On top of a robot's welded column, a 160 mm square tube with 8 mm walls, we need the plate that the arm bolts to. Datum is the column's axis, with x square to one of its sides.

The arm's foot is a round flange of 240 mm with a 150 mm bore, which a ledge 3 mm above the seat narrows to 116 mm. It has eight holes for M12 x 40 screws on a 214 mm circle, the first at 22.5 degrees from x, and two 10 mm dowels on the same circle on the y axis. The flange is 20 mm thick and the washers 2.5 mm. The arm applies up to 1,530 N m, and its seat must be flat after the column is welded. A looped cable bundle with a 40 mm plug passes up the middle and has to be tied near the top. 100 a year.

Welding will warp whatever sits here, so the plate starts at 20 mm and is faced to 19 afterwards. Only the ring outside 144 mm is cut; the inner land lies within the foot's 150 mm bore, 2 mm below its ledge, and touches nothing.

The hardest-worked screw takes 4 x 1,530 / (8 x 0.214) = 3.6 kN, easy for M12 in S235. All eight screws and both dowels fall outside the square tube, so the holes run straight through. The screws reach 17.5 mm into 19 mm of thread.

The outline is a 240 mm disc like the foot, with a 110 mm bore for plug and cable loop. Four 6.6 mm holes on a 124 mm circle, also inside the foot's bore, take the cable ties. Only a tie's band fits under the foot's ledge, so its head goes below the plate. The blank is laser-cut, and the tie holes, too small for the laser in 20 mm plate, are drilled; threads and reamed dowel holes follow after welding, from the faced seat.

The part in FreeCAD (millimetres):

```python
"""Column head."""

import math

import FreeCAD as App
import Part
from FreeCAD import Vector

COLUMN_PLATE_T = 20
HEAD_T = COLUMN_PLATE_T - 1  # faced after welding
FOOT_D = 240
FOOT_PCD = 214
FOOT_BORE = 150
CLEAR = {3: 3.4, 4: 4.5, 5: 5.5, 6: 6.6, 8: 9, 12: 13.5}


def polar(radius, angle):
    return radius * math.cos(math.radians(angle)), radius * math.sin(math.radians(angle))


def on_circle(pcd, count, z, start=0):
    return [Vector(*polar(pcd / 2, start + k * 360 / count), z) for k in range(count)]


def drill(size, depth, places):
    """Cutters for a pattern of through holes, running 1 mm past both ends."""
    return [Part.makeCylinder(size / 2, depth + 2, p - Vector(0, 0, depth + 1)) for p in places]


HEAD_BORE = 110
HEAD_HOLES = {
    "bolts": drill(12, HEAD_T, on_circle(FOOT_PCD, 8, HEAD_T, 22.5)),
    "dowels": drill(9.98, HEAD_T, on_circle(FOOT_PCD, 2, HEAD_T, 90)),
}
HEAD_TIES = drill(CLEAR[6], COLUMN_PLATE_T, on_circle(HEAD_BORE + 14, 4, COLUMN_PLATE_T, 45))  # for cable ties
HEAD_LAND = FOOT_BORE - 6  # left unfaced, inside the arm's foot

plate = Part.makeCylinder(FOOT_D / 2, HEAD_T)
land = Part.makeCylinder(HEAD_LAND / 2, COLUMN_PLATE_T)
bore = Part.makeCylinder(HEAD_BORE / 2, COLUMN_PLATE_T + 2, Vector(0, 0, -1))

head = plate.fuse(land).removeSplitter()
result = head.cut([bore] + HEAD_TIES + HEAD_HOLES["bolts"] + HEAD_HOLES["dowels"])
Part.show(result)
```
